We need the deck of a small classroom robot, 5,000 a year. Datum: deck top z0, axle at x0, x toward the tail, mm.

- Four posts at (−16, ±43) and (59, ±43), seated at z+2; 2.9 screws from below, heads 7 wide and 2.4 high.
- Two bracket feet, 18×15, centred (20.5, ±27.1), undersides z−0.5; M3 screws at (15.5, ±24.6) and (25.5, ±24.6).
- Skids at (−40, 0), top z−2.5, and (60, 0), top z−7.5; 2.9 screws from above.
- Sensor strips turning on M3 screws at (−40, ±20), undersides z+1.5.
- A 9 V block, 24.5×15.5×46.5 to 26.5×17.5×48.5, central, clip's face at x−3, foot at x48.7. It slides in from the tail without tools.
- Phone plug grip, 6×20, along x at (51, 27), axis z+7.

The tyres stand 121 apart. Either wheel can push up 10 N at y±64.

So many holders on one plate, 5,000 times a year, suit a single ABS moulding: a deck of 131 × 98 × 2.5.

The battery's hooks and the plug's claws have lips that face inward. Openings through the deck let cores form them, so the mould opens straight, without slides.

The hooks' lips lie 17.8 above the deck, just over the thickest block. A stop 8 high takes the clip. Two arms close behind the foot. Each is 1.8 thick and free for 22.8 up to its catch, and the widest block bends it 2 aside: 1.5 × 1.8 × 2 / 22.8² = 1.0 % strain, which ABS stands for a moment. A window of 31.5 × 8.6 frees each arm from the deck.

Pads raise the posts by 2, so recesses 2 deep below can take all but 0.4 of the screw heads and still leave 2.5 of plastic. The rear skid hangs from a seat 5 high. Its screw head sinks into a recess, clear of the battery's path. Hexagonal traps stop the sensor nuts from turning.

The model, in FreeCAD:

```python
"""Chassis. Its top face is z = 0."""

import math
import FreeCAD as App
import Part
from FreeCAD import Vector

DRAFT, CORE_DRAFT = 1, 0.5
SIDES = (-1, 1)  # left, right
DECK_Z, DECK_T, DECK_W = 25, 2.5, 98
NOSE_X, NOSE_R = -47.5, 25
TAIL_X, TAIL_R = 83.5, 3
M3_HOLE = 3.2
POST_XS, POST_Y = (-16, 59), 43
POSTS = [(x, side * POST_Y) for x in POST_XS for side in SIDES]
POST_PAD_D, POST_PAD_H = 11, 2
HEAD_RECESS_D = 7.8
PIVOT_X, PIVOT_Y = -40, 20
PIVOTS = [(PIVOT_X, side * PIVOT_Y) for side in SIDES]
PIVOT_PAD_D, PIVOT_PAD_H = 9.5, 1.5  # lifts the solder joints clear of the deck
SKID_XS = (-40, 60)
SKID_LIFT = 5
SKID_SEAT_D = 12
BATTERY_W = 26.5
BATTERY_T = 17.5
BATTERY_CASE = 46.2
CLIP_H = 5.5
BATTERY_X = -3  # the face of its clip
BATTERY_FOOT = BATTERY_X + CLIP_H + BATTERY_CASE
RIB_T, ROOT_R, CRADLE_PLAY = 1.6, 0.6, 0.2
RAMP = 30  # degrees, of every lead-in and catch on the deck but the claws' tips, which lead in at 22
STOP_W, STOP_H = 20, 8  # ahead of the clip
HOOK_X, HOOK_L, HOOK_T = 18, 12, 2.3  # two stiff hooks keep it down
HOOK_Y, HOOK_H = BATTERY_W / 2 + 0.5, BATTERY_T + 0.3  # their inner faces
LIP_W, LIP_T, LIP_LEAD = 4, 2.5, 1.5
ARM_Y, ARM_T, ARM_H, ARM_ROOT = BATTERY_W / 2 + CRADLE_PLAY, 1.8, 13, 29  # two arms spring 2 mm aside, at 1 % strain and 5 N, and close behind its foot
CATCH_X, CATCH_DEEP, CATCH_LAND, CATCH_FLARE = BATTERY_FOOT - 0.7, 2.2, 0.6, 1.5
ARM_WINDOW = (31.5, 8.6)  # frees an arm from the deck
PHONE_GRIP_D = 6
PHONE_GRIP_L = 20
PHONE_X, PHONE_Y, PHONE_Z = 51, 27, 7  # the middle of its grip, over the deck
CLAW_W, CLAW_T, CLAW_BARB, CLAW_TIP = 6, 1.3, 0.5, 2
CLAW_H = PHONE_Z + PHONE_GRIP_D / 2 * math.tan(math.radians(RAMP / 2))  # the barb's slope lies on the grip
CLAW_CREST = CLAW_H + CLAW_BARB / math.tan(math.radians(RAMP))
SADDLE_L, SADDLE_STOP = 4, 1.2
GEARBOX_Y = 44
CASE_T = 18.8
BOLT_X = 20.5
BRACKET_W = 18
BRACKET_FOOT = 15
BRACKET_CORNER = 2
BRACKET_Y, BRACKET_Z = GEARBOX_Y - CASE_T / 2, DECK_Z - 0.5  # the outer edge of the bracket's foot, and its underside, 0.5 deep in the deck; DECK_Z and BRACKET_Z count from the floor
FOOT_HOLE_Y, FOOT_HOLE_PITCH = 10, 10
FOOT_SCREWS = [(BOLT_X + way * FOOT_HOLE_PITCH / 2, side * (BRACKET_Y - FOOT_HOLE_Y)) for side in SIDES for way in (-1, 1)]
NUT_AF = 5.5


def lean(height, degrees=DRAFT):
    return height * math.tan(math.radians(degrees))


def ramp_run(rise):
    return rise / math.tan(math.radians(RAMP))


def rectangle(x, y, length, width, radius=0):
    """The corners (x, y, radius) of a rectangle centred on x, y."""
    return [(x + i * length / 2, y + j * width / 2, radius) for i, j in ((-1, -1), (1, -1), (1, 1), (-1, 1))]


def profile(corners, z, inset=0):
    """A closed wire at z through counterclockwise corners (x, y, radius), moved inwards by inset."""
    points = [Vector(x, y, z) for x, y, radius in corners]
    bends = []
    for i, (x, y, radius) in enumerate(corners):
        a = (points[i] - points[i - 1]).normalize()
        b = (points[(i + 1) % len(points)] - points[i]).normalize()
        turn, spread = a.cross(b).z, 1 + a.dot(b)
        point = points[i] + Vector(-a.y - b.y, a.x + b.x, 0) * (inset / spread)
        if radius:
            radius -= math.copysign(inset, turn)
            reach = radius * abs(turn) / spread
            middle = point + (b - a).normalize() * (radius * (1 / math.sqrt(spread / 2) - 1))
            bends.append((point - a * reach, middle, point + b * reach))
        else:
            bends.append((point, None, point))
    edges = []
    for i, (start, middle, end) in enumerate(bends):
        if middle is not None:
            edges.append(Part.Arc(start, middle, end).toShape())
        edges.append(Part.LineSegment(end, bends[(i + 1) % len(bends)][0]).toShape())
    return Part.Wire(edges)


def drafted(corners, z, height, degrees=DRAFT):
    """A prism from z that narrows along its height; a negative height goes down."""
    return Part.makeLoft([profile(corners, z), profile(corners, z + height, lean(abs(height), degrees))], True, True)


def upright(x, y, side, *sections):
    """A solid through rectangles (z, length, inside, outside) at x; inside and outside count from y toward this side."""
    wires = [profile(rectangle(x, y + side * (inside + outside) / 2, length, outside - inside), z)
             for z, length, inside, outside in sections]
    return Part.makeLoft(wires, True, True)


def hook_window(side):
    """The room of the core that forms a hook's lip and the lead-in at its rear end."""
    rear, top = HOOK_X + HOOK_L / 2 + 0.2, HOOK_H + LIP_LEAD
    core = upright(HOOK_X, side * HOOK_Y, side, (-DECK_T, HOOK_L + 2.4, -LIP_W - 1.4, lean(top + DECK_T)), (top, HOOK_L + 0.4, -LIP_W - 0.3, 0))
    points = [(rear, top), (HOOK_X - HOOK_L, top), (HOOK_X - HOOK_L, HOOK_H), (rear - ramp_run(LIP_LEAD), HOOK_H), (rear, top)]
    over = Part.Face(Part.makePolygon([Vector(x, -DECK_W, z) for x, z in points])).extrude(Vector(0, 2 * DECK_W, 0))
    core = core.cut(over).removeSplitter()
    return core.makeFillet(2 * ROOT_R, [e for e in core.Edges if e.BoundBox.ZMin > HOOK_H - 0.1 and abs(e.CenterOfMass.y) > HOOK_Y - 0.1])


def claw_window():
    """The room of the core between the two claws."""
    half = PHONE_GRIP_D / 2
    return upright(PHONE_X, PHONE_Y, 1, *[(z, CLAW_W + 0.4 + lean(CLAW_CREST - z, 8 * DRAFT), -wide, wide) for z, wide in (
        (-DECK_T, half + lean(CLAW_H + DECK_T)), (CLAW_H, half), (CLAW_CREST, half - CLAW_BARB))])


outline = [(NOSE_X, -DECK_W / 2, NOSE_R), (TAIL_X, -DECK_W / 2, TAIL_R), (TAIL_X, DECK_W / 2, TAIL_R), (NOSE_X, DECK_W / 2, NOSE_R)]
chassis = drafted(outline, 0, -DECK_T, 2 * DRAFT)
chassis = chassis.multiFuse([Part.makeCone(POST_PAD_D / 2, POST_PAD_D / 2 - 0.2, POST_PAD_H, Vector(x, y, 0)) for x, y in POSTS]).removeSplitter()
chassis = chassis.makeFillet(0.6, [e for e in chassis.Edges if e.CenterOfMass.z > POST_PAD_H - 0.01])

pads = [Part.makeCone(PIVOT_PAD_D / 2, PIVOT_PAD_D / 2 - 0.2, PIVOT_PAD_H, Vector(x, y, 0)) for x, y in PIVOTS]
# seat of the rear skid
seat = Part.makeCone(SKID_SEAT_D / 2, SKID_SEAT_D / 2 + 0.2, SKID_LIFT, Vector(SKID_XS[1], 0, -DECK_T - SKID_LIFT))
chassis = chassis.multiFuse(pads + [seat]).removeSplitter()
chassis = chassis.makeFillet(2 * ROOT_R, [e for e in chassis.Edges if type(e.Curve) is Part.Circle
                                          and abs(e.CenterOfMass.z + DECK_T) < 0.01
                                          and abs(e.Curve.Radius - SKID_SEAT_D / 2 - 0.2) < 0.01])

# its screw's head lies under the battery's way
recesses = [Part.makeCone(HEAD_RECESS_D / 2, HEAD_RECESS_D / 2 + 0.2, SKID_LIFT, Vector(SKID_XS[1], 0, -SKID_LIFT))]
# recesses for the screw heads
recesses += [Part.makeCone(HEAD_RECESS_D / 2, HEAD_RECESS_D / 2 - 0.1, POST_PAD_H, Vector(x, y, -DECK_T)) for x, y in POSTS]
# nut traps
nut_r = (NUT_AF / 2 + 0.15) / math.cos(math.pi / 6)
for x, y in PIVOTS:
    hexagon = [(x + nut_r * math.cos(i * math.pi / 3), y + nut_r * math.sin(i * math.pi / 3), 0) for i in range(6)]
    recesses.append(drafted(hexagon, -DECK_T, PIVOT_PAD_H))
chassis = chassis.cut(recesses)

# the battery's stop
ribs = [drafted(rectangle(BATTERY_X - CRADLE_PLAY - RIB_T / 2, 0, RIB_T, STOP_W), 0, STOP_H)]
# the phone plug's end stops and saddles
for length, width, span, rise in ((RIB_T, PHONE_GRIP_D, PHONE_GRIP_L + 2 * CRADLE_PLAY + RIB_T, SADDLE_STOP), (SADDLE_L, RIB_T, PHONE_GRIP_L + RIB_T - SADDLE_L, 0)):
    for way in (-1, 1):
        ribs.append(drafted(rectangle(PHONE_X + way * span / 2, PHONE_Y, length, width), 0, PHONE_Z - PHONE_GRIP_D / 2 + rise))
chassis = chassis.multiFuse(ribs).removeSplitter()
deck = max([f for f in chassis.Faces if abs(f.CenterOfMass.z) < 0.01], key=lambda f: f.Area)
clip = Part.Vertex(BATTERY_X, 0, 0)
roots = [e for wire in deck.Wires if not wire.isSame(deck.OuterWire) for e in wire.Edges
         if type(e.Curve) is not Part.Circle and e.distToShape(clip)[0] > RIB_T]
chassis = chassis.makeFillet(ROOT_R, roots)  # the stop's face stays square

pockets = []
for side in SIDES:
    # the brackets' seats
    pockets.append(drafted(rectangle(BOLT_X, side * (BRACKET_Y - BRACKET_FOOT / 2), BRACKET_W + 0.4, BRACKET_FOOT + 0.4, BRACKET_CORNER),
                           0, BRACKET_Z - DECK_Z, 3 * DRAFT))
    pockets.append(drafted(rectangle(ARM_ROOT + ARM_WINDOW[0] / 2, side * (ARM_Y + ARM_T - 0.5), *ARM_WINDOW, 1.5),
                           -DECK_T, DECK_T, 2 * DRAFT))
chassis = chassis.cut(pockets)

# the arms, each with a ramp to either side of its catch
tip = CATCH_X + ramp_run(CATCH_DEEP)
face = [(HOOK_X, 0, 0), (CATCH_X, 0, 1), (tip, -CATCH_DEEP, 1), (tip + CATCH_LAND, -CATCH_DEEP, 1),
        (tip + CATCH_LAND + ramp_run(CATCH_DEEP + CATCH_FLARE), CATCH_FLARE, 0.5)]
back = [(HOOK_X, HOOK_T, 0), (ARM_ROOT - 1, HOOK_T, 1), (ARM_ROOT + 2, ARM_T, 1), *[(x, y + ARM_T, r) for x, y, r in face[1:]]]
arm = drafted([(x, ARM_Y + y, r) for x, y, r in face + back[::-1]], 0, ARM_H, CORE_DRAFT)
chassis = chassis.multiFuse([arm, arm.mirror(Vector(0, 0, 0), Vector(0, 1, 0))]).removeSplitter()

top, slant, rake = HOOK_H + LIP_T, lean(HOOK_H + LIP_T), lean(CLAW_CREST)
for side in SIDES:  # hooks and claws
    hook = upright(HOOK_X, side * HOOK_Y, side, (0, HOOK_L + 2 * slant, -LIP_W - slant, HOOK_T), (top, HOOK_L, -LIP_W, HOOK_T - slant))
    claw = upright(PHONE_X, PHONE_Y + side * PHONE_GRIP_D / 2, side, (0, CLAW_W + 2 * rake, -CLAW_BARB, CLAW_T + rake), (CLAW_CREST, CLAW_W, -CLAW_BARB, CLAW_T),
                   (CLAW_CREST + CLAW_TIP, CLAW_W - 0.1, 0.3, CLAW_T - 0.05))
    chassis = chassis.multiFuse([hook, claw]).removeSplitter()
    for foot in (Vector(HOOK_X, side * (HOOK_Y + HOOK_T), 0), Vector(PHONE_X, PHONE_Y + side * (PHONE_GRIP_D / 2 + CLAW_T), 0)):
        chassis = chassis.makeFillet(ROOT_R, [min(chassis.Edges, key=lambda e: (e.CenterOfMass - foot).Length)])
chassis = chassis.cut([*[hook_window(side) for side in SIDES], claw_window()])

holes = [Part.makeCylinder(M3_HOLE / 2, 2 * DECK_Z, Vector(x, y, -DECK_Z))
         for x, y in [*POSTS, *PIVOTS, *FOOT_SCREWS, *[(x, 0) for x in SKID_XS]]]
result = chassis.cut(holes).removeSplitter()
Part.show(result)
```
